A 4.2 kg humanoid robot needs a panel that closes its upper back and is also its handle: one hand needs 60 by 24 mm clear inside a 1.5 mm rubber edging, and a snatched lift pulls 108 N. Heights count from the lower of two M3 screw levels, 0 and 26 mm, in side plates whose inner faces are 118 mm apart; the screws lie 9 mm forward of the panel's inner face, and the side plates end at 32 mm. A deck edge bears on the inner face at 26 to 28 mm, with warm air to let out below it; a rear cover laps the outer face up to 0 mm; a 4 mm camera lead is held at 40 mm, 40 mm off centre to the robot's left; and a switch lever, whose 2.8 mm tip leans out to 48.5 mm off centre at 45 mm high, must be shielded in a backward fall. Four a year.

Panel and handle are one piece of 2 mm 5052-H32, laser-cut, folded and anodised, so the lift crosses no joint before the four M3 screws in the side plates. Side lips 14 mm deep fit between the side plates and hold clinch nuts in 4.2 mm holes.

Above the side plates the panel narrows to 90 mm. At the lever's tip it is still 49 mm from the centre to its edge, so it covers the switch but for the last 1 mm of the tip.

The hand slot is 70 by 30 mm, which leaves 67 by 27 mm inside the edging. The top edge folds forward to a depth of 16 mm, which stiffens the narrow strip over the slot. Taken as a simple beam across the slot, 108 N gives 108 x 70 / 4 = 1,890 N mm, or about 60 MPa in the folded section, a third of yield.

A 76 by 10 mm slot below the deck lets air out. Two 3 mm holes, 8 mm apart, take the camera lead's tie.

The part in OpenSCAD (millimetres):

```openscad
// Back plate. x runs to the robot's left and y up, with the lower screws at y = 120; the inside lies on z = 0, and its lips go between the side plates. Its top is the handle.

$fn = 96;
eps = 0.01;

SHOULDER_X = 89;
SHEET = 2;
CLINCH_HOLE = 4.2;
SMALL_FLANGE = 14.5;
SMALL_FACE = 20.5;
TIE_HOLE = 3;
TIE_SPAN = 8;
SHOULDER_REACH = 24;  // from the shoulder servo's output face to the hinge that lifts the arm sideways
SHOULDER_SERVO_X = SHOULDER_X - SHOULDER_REACH - SMALL_FACE;
SIDE_X = SHOULDER_SERVO_X + SMALL_FLANGE;  // inside of the side plates
SIDE_TOP = 152;
LIP_REACH = 14;
LIP_BOLT = 9;
BACK_LIP = [114, SIDE_TOP];
BACK_BOLTS_Z = [120, 146];
BACK_NECK = 45;
BACK_FLARE = 23;
BACK_TOP = 205;
BACK_LIP_REACH = 14;
HANDLE_SLOT = [70, 30, 182];
BACK_VENT = [76, 10, 136];
BACK_TIE = [40, 160];

low = BACK_LIP[0];
top = BACK_LIP[1];
flat = SIDE_X - 2 * SHEET;
neck = BACK_TOP - 2 * SHEET;

// A rectangle whose two corners at y1 are rounded.
module tab(x0, x1, y0, y1, corner = 2) {
    hull() {
        translate([x0, y0]) square([x1 - x0, y1 - y0 - corner]);
        for (x = [x0 + corner, x1 - corner])
            translate([x, y1 - corner]) circle(corner);
    }
}

module holes(points, d) {
    for (p = points) translate(p) circle(d = d);
}

module tie_holes(x, y) {
    holes([[x - TIE_SPAN / 2, y], [x + TIE_SPAN / 2, y]], TIE_HOLE);
}

module slot(wide, high) {
    hull()
        for (x = [-1, 1] * (wide - high) / 2)
            translate([x, 0]) circle(d = high);
}

// A bend from x0 to x1 with its leg, the child. It begins at y = 0 on the inside face, y outward.
// The leg's outline begins at y = t, so that y is the height over the inside face.
module flange(x0, x1, t) {
    translate([x0, 0, t]) rotate([90, 0, 90]) linear_extrude(x1 - x0)
        intersection() {
            difference() {
                circle(2 * t);
                circle(t);
            }
            translate([0, -2 * t]) square(2 * t);
        }
    translate([0, 2 * t, 0]) rotate([90, 0, 0]) linear_extrude(t) children();
}

module lip() {
    difference() {
        tab(low, top, SHEET, LIP_REACH);
        holes([for (z = BACK_BOLTS_Z) [z, LIP_BOLT]], CLINCH_HOLE);
    }
}

module plate() {
    difference() {
        translate([0, 0, -SHEET]) linear_extrude(SHEET)
            polygon([
                [-flat, low], [flat, low], [flat, top], [BACK_NECK, top + BACK_FLARE], [BACK_NECK, neck],
                [-BACK_NECK, neck], [-BACK_NECK, top + BACK_FLARE], [-flat, top]
            ]);
        translate([0, 0, -SHEET - eps]) linear_extrude(SHEET + 2 * eps) {
            for (s = [HANDLE_SLOT, BACK_VENT])
                translate([0, s[2]]) slot(s[0], s[1]);
            tie_holes(BACK_TIE[0], BACK_TIE[1]);
        }
    }
}

union() {
    for (side = [0, 1])
        mirror([side, 0, 0])
            translate([-flat, 0, 0]) rotate([0, 0, 90])
                flange(low, top, SHEET) lip();
    plate();
    translate([0, neck, 0])
        flange(-BACK_NECK, BACK_NECK, SHEET)
            tab(-BACK_NECK, BACK_NECK, SHEET, BACK_LIP_REACH, 4);
}
```
